This is the small gear on the motor that rolls a robot's forearm. It drives a wheel with 38 teeth, module 1, 20° pressure angle, 40 mm over the tips, with 29 mm between the axes. The play between the teeth should be about 0.1 mm.

Measured from the motor's mounting face, the wheel's teeth lie from 7 to 13 mm. The motor shaft is 8 h6, ends at 19 mm, and carries a 3 × 3 key from 8 to 18 mm. The gear turns in a greased pocket of 24 mm diameter that ends at 20 mm.

The torque peaks at 0.65 N m, reversing constantly, at up to 5,800 rpm. The motor's tail is closed, so nothing can support the shaft from behind. Motor and gear then go in together, endwise, past the wheel. 1,500 a year.

The centre distance leaves 2 × 29 − 38 = 20 teeth, so the gear is 22 mm over the tips and 6 mm wide like the wheel. The tooth force is 0.65 / 0.01 = 65 N, light work for 42CrMo4.

How it holds on matters more. A press fit would push through the motor's bearings, and heat enough to shrink it on would harm the shaft seal. So the bore is 8.02 mm and slides on, and an M3 set screw presses on the key, which stops it knocking at each reversal.

That screw needs a hub beyond the teeth, 6 mm long, flush with the shaft's end. At 17 mm diameter it leaves 3.1 mm of thread over the keyway. It also passes the wheel's tips with 29 − 20 − 8.5 = 0.5 mm to spare, and lies below the tooth roots, so the hob runs out freely. Only the teeth are induction hardened, which keeps the thread soft.

CAD program (CadQuery, mm):

```python
"""A4 pinion. z = 0 is the end of the teeth toward the motor, 7 mm from its mounting face; +Z runs to the shaft's end."""

from math import acos, cos, degrees, pi, radians, sin, tan
import cadquery as cq

LEAD_IN = 0.3
FRONT = cq.Plane(origin=(0, 0, 0), xDir=(0, 0, 1), normal=(1, 0, 0))
KEY_WIDTH, KEY_DEPTH = 3, 1.4  # width, depth in the hub; DIN 6885 keys, in the sizes that motors and reducers come with
PLAY = 0.04


def polar(radius, angle):
    return radius * cos(radians(angle)), radius * sin(radians(angle))


def sliding(shaft):
    """The F7 bore of a keyed hub that slides onto an h6 shaft, and is clamped by a screw."""
    return shaft + PLAY / 2


MOTOR_SHAFT = 8
SPUR_MODULE = 1
PINION_TEETH = 20
SPUR_FACE = 6
SPUR_LENGTH = 12
BACKLASH = 0.05
PINION_HUB, PINION_SCREW = 17, 3  # the hub ends flush with the motor's shaft; a set screw with thread lock clamps it on the key


def spur_blank(teeth, bore, hub):
    tip, r, inner = SPUR_MODULE * (teeth + 2) / 2, hub / 2, bore / 2
    return (
        cq.Workplane("XZ")
        .polyline([
            (tip - LEAD_IN, 0),
            (tip, LEAD_IN),
            (tip, SPUR_FACE - LEAD_IN),
            (tip - LEAD_IN, SPUR_FACE),
            (r, SPUR_FACE),
            (r, SPUR_LENGTH - LEAD_IN),
            (r - LEAD_IN, SPUR_LENGTH),
            (inner + LEAD_IN, SPUR_LENGTH),
            (inner, SPUR_LENGTH - LEAD_IN),
            (inner, LEAD_IN),
            (inner + LEAD_IN, 0),
        ])
        .close()
        .revolve(360, (0, 0), (0, 1))
    )


def gap_flank(module, teeth, radii):
    """Points on one involute flank of the tooth gap that lies on +X."""
    base = module * teeth / 2 * cos(radians(20))
    involute = lambda angle: tan(angle) - angle
    half = lambda r: pi / (2 * teeth) + BACKLASH / (module * teeth) - involute(radians(20)) + involute(acos(min(base / r, 1)))
    return [polar(r, degrees(half(r))) for r in radii]


def tooth_gap(flank_points):
    other = [(x, -y) for x, y in reversed(flank_points)]
    return (
        cq.Workplane("XY")
        .moveTo(*flank_points[0])
        .spline(flank_points[1:], includeCurrent=True)
        .lineTo(*other[0])
        .spline(other[1:], includeCurrent=True)
        .close()
        .extrude(SPUR_FACE)
    )


def spur_gear(teeth, shaft, bore, hub):
    pitch = SPUR_MODULE * teeth / 2
    gap = tooth_gap(gap_flank(SPUR_MODULE, teeth, [pitch + SPUR_MODULE * h for h in (-1.25, -0.8, -0.4, 0, 0.5, 1.1)])).val()
    gaps = cq.Workplane("XY").polarArray(0, 180 / teeth, 360, teeth).eachpoint(lambda loc: gap.moved(loc))
    keyway = cq.Workplane("XY").box(shaft / 2 + KEY_DEPTH, KEY_WIDTH, SPUR_LENGTH, centered=(False, True, False))
    return spur_blank(teeth, bore, hub).cut(gaps).cut(keyway)


def pinion_thread():
    """Through the middle of the hub, over the keyway."""
    top, depth = PINION_HUB / 2, (PINION_HUB - MOTOR_SHAFT) / 2 + 2
    return (
        cq.Workplane(FRONT)
        .workplane(offset=top - depth)
        .center((SPUR_FACE + SPUR_LENGTH) / 2, 0)
        .circle(PINION_SCREW / 2)
        .extrude(depth + 0.3)
    )


pinion = spur_gear(PINION_TEETH, MOTOR_SHAFT, sliding(MOTOR_SHAFT), PINION_HUB)
result = pinion.cut(pinion_thread())
```
